A worm wheel is needed that tilts a loaded shaft by 5 degrees a turn and holds 130 N m on it. Driven against a stop, it briefly carries 170 N m.

Axial places are from the face of the shaft's collar, forward positive. The collar is 72 mm across, with six M6 threads and two 5 mm dowels on a 28 mm radius; the dowels stand 8 mm out. In front of it the shaft has a 40 mm pilot. The worm's axis crosses at +10. The worm is hardened steel, single start, right hand, module 2, 32 mm pitch diameter, 14.5 degrees pressure angle, at 88.14 mm centre distance. Its flanks are globoid, formed to the teeth of this wheel, so that four or more teeth bear along lines.

The wheel runs in a greased room of 76 mm radius, and a fixed cover begins at +22. It is screwed to the shaft first. The two then slide axially into mesh with the worm, which is already in its bearings. Yearly need: 40.

Five degrees a turn gives 72 teeth, and 130 N m on a 72.1 mm pitch radius puts 1.8 kN on them. I use phosphor bronze against the hardened worm. The blank is turned, then hobbed with gaps straight through, because the wheel has to slide past the worm in the axial direction.

The teeth are 20 mm wide, centred on the worm, so the wheel reaches from the collar to +20 and clears the cover by 2 mm. The tips are at 74.1 mm radius, 1.9 mm inside the room.

The front is hollowed to 60 mm radius, 10 mm deep. The M6 heads lie in this hollow, and the rim keeps 9.6 mm under the tooth roots. The remaining web is 10 mm thick. If the two dowels took the 170 N m alone, each would carry 3.0 kN, or 76 MPa on 5 x 8 mm of bronze.

The part in CadQuery (millimetres):

```python
"""Roll wheel. The origin is on its axis at mid-width; forward is -y, and the collar's face lies at y = +10."""

import math
import cadquery as cq

DOWN = (0, 0, -1)
BACK = (0, 1, 0)


def polar(r, angle):
    return r * math.cos(math.radians(angle)), r * math.sin(math.radians(angle))


def ring(r, count, first=0):
    return [polar(r, first + 360 * k / count) for k in range(count)]


CLEAR = {3: 3.4, 4: 4.5, 5: 5.5, 6: 6.6, 8: 9}
DOWEL = 5
LEAD_IN = 0.5
TILT_M, TILT_WORM_D, ROLL_TEETH = 2, 32, 72
PRESSURE, BACKLASH = 14.5, 0.04  # comes off each tooth's thickness, and leaves this wheel 1.9 minutes of play in all once the worm is set 0.1 closer than 88.14
TILT_HELIX = math.degrees(math.asin(TILT_M / TILT_WORM_D))
TILT_LEAD = math.pi * TILT_M / math.cos(math.radians(TILT_HELIX))
ROLL_WHEEL_R = ROLL_TEETH * TILT_LEAD / math.tau
ROLL_WHEEL_W = 20
PILOT_D = 40
COLLAR_SCREWS = ring(28, 6)
COLLAR_DOWELS = ring(28, 2, 90)


def tooth_half(module, count, helix, at, backlash=0):
    """Half the angle that an involute tooth spans at a radius."""
    transverse = module / math.cos(math.radians(helix))
    pressure = math.atan(math.tan(math.radians(PRESSURE)) * transverse / module)
    r = count * transverse / 2
    involute = lambda a: math.tan(a) - a
    return math.degrees((math.pi * transverse / 2 - backlash) / (2 * r) + involute(pressure) - involute(math.acos(min(1, r * math.cos(pressure) / at))))


def toothed(module, count, helix, width):
    """Right-hand involute teeth about the y axis, longer than the blank on all sides; a tooth points down."""
    r = count * module / math.cos(math.radians(helix)) / 2
    half = lambda at: tooth_half(module, count, helix, at, BACKLASH)
    radii, sections = [r + k * module for k in (-1.25, -0.9, -0.4, 0.6, 1.6)], []
    for along in (-width / 2 - 1, width / 2 + 1):
        twist, edges = math.degrees(along * math.tan(math.radians(helix)) / r), []
        for k in range(count):
            middle, following = twist + 360 * k / count, twist + 360 * (k + 1) / count
            rising = [cq.Vector(*polar(at, middle - half(at))) for at in radii]
            falling = [cq.Vector(*polar(at, middle + half(at))) for at in radii[::-1]]
            next_root = cq.Vector(*polar(radii[0], following - half(radii[0])))
            edges += [
                cq.Edge.makeSpline(rising),
                cq.Edge.makeLine(rising[-1], falling[0]),
                cq.Edge.makeSpline(falling),
                cq.Edge.makeLine(falling[-1], next_root),
            ]
        plane = cq.Plane((0, along, 0), DOWN, BACK)
        sections.append(cq.Wire.assembleEdges(edges).moved(cq.Location(plane)))
    return cq.Workplane(obj=cq.Solid.makeLoft(sections, True))


def roll_wheel_blank():
    half, tip, bore = ROLL_WHEEL_W / 2, ROLL_WHEEL_R + TILT_M, PILOT_D / 2
    return (
        cq.Workplane("XY")
        .polyline([
            (bore, 0.3),
            (bore + 0.3, 0),
            (60, 0),
            (60, -half + LEAD_IN),
            (60 + LEAD_IN, -half),
            (tip, -half),
            (tip, half),
            (bore + LEAD_IN, half),
            (bore, half - LEAD_IN),
        ])
        .close()
        .revolve(360, (0, 0, 0), (0, 1, 0))
    )


wheel = roll_wheel_blank().intersect(toothed(TILT_M, ROLL_TEETH, TILT_HELIX, ROLL_WHEEL_W))

result = (
    wheel.copyWorkplane(cq.Workplane("XZ"))
    .pushPoints(COLLAR_SCREWS)
    .hole(CLEAR[6], ROLL_WHEEL_W / 2)
    .pushPoints(COLLAR_DOWELS)
    .hole(DOWEL, ROLL_WHEEL_W / 2)
)
```
